Each foot of a welded machine track sticks out from the side of a hollow beam and needs bracing. The beam's wall is 8 mm thick. The foot is a bar 150 mm wide and 40 mm thick, welded to the wall, and the beam's side rises 90 mm above the foot's top, the last 12 mm of it rounded off at a radius of 12 mm. A levelling screw pushes up on the foot with about 20 kN, 78 mm out from the wall. Its lock nut, 41 mm across flats, sits on the foot's top and must stay free to turn. Design the brace between wall and foot, on the foot's centreline. It is indoors and painted with the frame. We need 3,600 a year.

The screw bends the foot with 20 kN x 78 mm = 1,560 N m. Through the foot's 40 mm alone, that is a couple of 39 kN on an 8 mm wall. A brace 82 mm high spreads it over 122 mm and brings the couple down to about 13 kN.

A flat triangle does this, laser-cut from 15.88 mm S235 plate, which welds readily to the frame. It reaches 46 mm out along the foot. The nut's corners come to 54 mm from the wall, so 8 mm stays free. The top 4 mm of the brace lie against the beam's rounded edge, where the gap grows to 0.7 mm; the weld fills that.

Both tips are cut off blunt, 8 mm wide, because a sharp tip would melt away in the weld. There are no holes and no bends, so the laser finishes the piece.

The inner corner is cut off, 12 mm x 45 degrees, to clear the weld along the foot's top edge. A square corner would run into that weld: a bead with 7 mm legs would hold the brace about 3.5 mm off both wall and foot.

The model, in OpenSCAD:

```openscad
// Gusset, drawn lying flat: x runs out from the wall, y up from the foot's top, and z through the thickness from one face.

$fn = 96;

gusset = [[12, 0], [46, 0], [46, 8], [8, 82], [0, 82], [0, 12]];  // the inner corner is cut off to clear the foot's weld
gusset_t = 15.88;

module make_gusset() {
    linear_extrude(height = gusset_t)
        polygon(gusset);
}

make_gusset();
```
